Round a robot's waist joint goes a painted cover in four quarters, and this one serves at the front of one side and, turned half round, at the back of the other. From the middle of the bowing axis (x along it, y back, z up), its screw seat is on a fork's face at x 68, y −17, z −55, with an M3 thread; the next quarter is bonded to it at y = 0, and the opposite side meets it at x = 0. Inside, a trunk piece 36 mm wide and 70 mm in radius, whose straight flanks run up from the round to y ±36 at z 85, turns about the axis and leans out through the cover by up to 45° forward and 5° back, the trunk's own cover begins at z 63, and a ring ends at z −98; it carries no load but knocks, and 40 are needed a year.

The cover is curved both ways and has fine lines in its surface, and 40 a year do not pay for a mould. So I print it in tough resin, then sand and paint it. A quarter is only about 87 × 76 × 157 mm, which keeps the print small.

The wall is 2.5 mm. At the axis the outside stands 76 mm forward, so the round of the turning trunk piece has about 3 mm inside. The height runs from z −96 to 61 and leaves 2 mm to the parts above and below. Both ends are open.

A slot lets the trunk piece out. It reaches to x 19, 1 mm beside that piece, and starts 6 mm below the axis. There the gap is smallest: leaning 45° forward, the piece's flank passes the slot's lower edge with only about 0.9 mm.

One boss, 11 mm across, comes in to the fork's face. Its screw head is sunk to leave 3 mm under it. The line round the hip and the other marks are 0.8 mm deep, so they never cut through the wall.

The model, in CadQuery:

```python
"""Pelvis shell A. Here z is counted from the floor: the bowing axis lies at z 1030."""

import math
import cadquery as cq

WAIST_Z = 1030
WALL = 2.5
TONGUE_W = 36
PELVIS = [(934, -73, 73, 58, 4), (957, -76, 76, 64, 3.5), (998, -84, 84, 72, 2.9), (1030, -87, 87, 76, 2.6), (1054, -84, 84, 72, 2.6), (1072, -77, 77, 63, 2.7), (1091, -60, 60, 48, 2.8)]
SCORE_W, SCORE_DEPTH, HIP_R = 1.2, 0.8, 42      # panel lines in the printed shells; the one round each hip's cap
PELVIS_SCOOP, PELVIS_FACET, PELVIS_DIMPLE = (36, 1006), [(58, 1022), (40, 934)], (60, 1000, 5)      # a sunk U round the tongue's slot, wide and low; the line of each flank; a screw's dimple on it
CLEAR = {2: 2.4, 2.5: 2.9, 3: 3.4, 4: 4.5, 5: 5.5, 6: 6.6, 8: 9}


def polar(r, angle):
    return r * math.cos(math.radians(angle)), r * math.sin(math.radians(angle))


def zone(x=(-600, 600), y=(-600, 600), z=(-600, 1800)):
    return cq.Workplane().box(x[1] - x[0], y[1] - y[0], z[1] - z[0], centered=False).translate((x[0], y[0], z[0]))


def even(rows, count=16):
    """Rows at even steps, on curves that pass through the given ones and never overshoot them."""
    steps = [math.hypot(b[0] - a[0], max(abs(v - u) for u, v in zip(a[1:4], b[1:4]))) for a, b in zip(rows, rows[1:])]
    rates = [[(v - u) / h for u, v in zip(a, b)] for a, b, h in zip(rows, rows[1:], steps)]
    slopes = [rates[0], *([2 * p * q / (p + q) if p * q > 0 else 0 for p, q in zip(a, b)] for a, b in zip(rates, rates[1:])), rates[-1]]
    for i in range(count):
        s, k = i * sum(steps) / (count - 1), 0
        while k < len(steps) - 1 and s > steps[k]:
            s, k = s - steps[k], k + 1
        t, h = s / steps[k], steps[k]
        yield [(1 + 2 * t) * (1 - t) ** 2 * a + t * (1 - t) ** 2 * h * p + t * t * (3 - 2 * t) * b + t * t * (t - 1) * h * q for a, b, p, q in zip(rows[k], rows[k + 1], slopes[k], slopes[k + 1])]


def skin(rows, wall=0):
    """A smooth body along z through rows; with a wall, the room inside it, which runs past each end."""
    rows = list(even(rows))
    if wall:
        near = [(rows[max(k - 1, 0)], rows[min(k + 1, len(rows) - 1)]) for k in range(len(rows))]
        rows = [[r[0], *(r[i] + way * wall * math.hypot(1, (b[i] - a[i]) / (b[0] - a[0])) for i, way in ((1, 1), (2, -1), (3, -1))), r[4]] for r, (a, b) in zip(rows, near)]
        for end, inner in ((0, 1), (-1, -2)):
            t = -0.5 / abs(rows[inner][0] - rows[end][0])
            rows[end] = [u + t * (v - u) for u, v in zip(rows[end], rows[inner])]
    wires = []
    for z, x0, x1, half, n in rows:
        points = []
        for k in range(24):
            c, s = polar(1, 37.5 + 15 * k)
            r = (abs(c) ** n + abs(s) ** n) ** (-1 / n)
            points.append(cq.Vector((x0 + x1) / 2 + r * c * (x1 - x0) / 2, r * s * half, z))
        edge = cq.Edge.makeSpline(points, periodic=True, parameters=[float(k) for k in range(25)])
        wires.append(cq.Wire.assembleEdges([edge]))
    return cq.Workplane(obj=cq.Solid.makeLoft(wires))


PELVIS_SCREW_Y, PELVIS_SCREW_Z = 17, 975
WAIST_X = 56 + 12


def print_section(shell, **limits):
    """As much of a shell as the resin printer takes; the sections are bonded, filled and painted as one"""
    return shell.intersect(zone(**limits))


def pelvis_half():
    screws = [(y, PELVIS_SCREW_Z) for y in (-PELVIS_SCREW_Y, PELVIS_SCREW_Y)]
    shell = (
        skin(PELVIS)
        .cut(skin(PELVIS, WALL))
        .intersect(zone(x=(0.2, 100)))
        .cut(zone(x=(0, TONGUE_W / 2 + 1), z=(WAIST_Z - 6, 1100)))      # the tongue's slot
    )
    scored = skin(PELVIS, SCORE_DEPTH)
    hip = cq.Workplane("YZ", origin=(0, 0, WAIST_Z)).circle(HIP_R + SCORE_W).circle(HIP_R).extrude(100)
    shell = shell.cut(hip.cut(scored))

    (wide, low), (x, z, d) = PELVIS_SCOOP, PELVIS_DIMPLE
    marks = (
        cq.Workplane("XZ")
        .polyline([*PELVIS_FACET, *((u + SCORE_W, v) for u, v in PELVIS_FACET[::-1])])
        .close()
        .pushPoints([(0, low + 60)])
        .slot2D(120, 2 * wide, 90)
        .pushPoints([(x, z)])
        .circle(d / 2)
        .extrude(100, both=True)
    )
    shell = shell.cut(marks.cut(scored))

    bosses = (
        cq.Workplane("YZ", origin=(WAIST_X, 0, 0))
        .pushPoints(screws)
        .circle(5.5)
        .extrude(20)
        .intersect(skin(PELVIS, 1))
    )
    return (
        shell.union(bosses)
        .copyWorkplane(cq.Workplane("YZ", origin=(WAIST_X + 20, 0, 0)))
        .pushPoints(screws)
        .cboreHole(CLEAR[3], 6.4, 17, 20)
    )


side = -1

result = print_section(pelvis_half(), y=sorted((0, side * 100)))
```
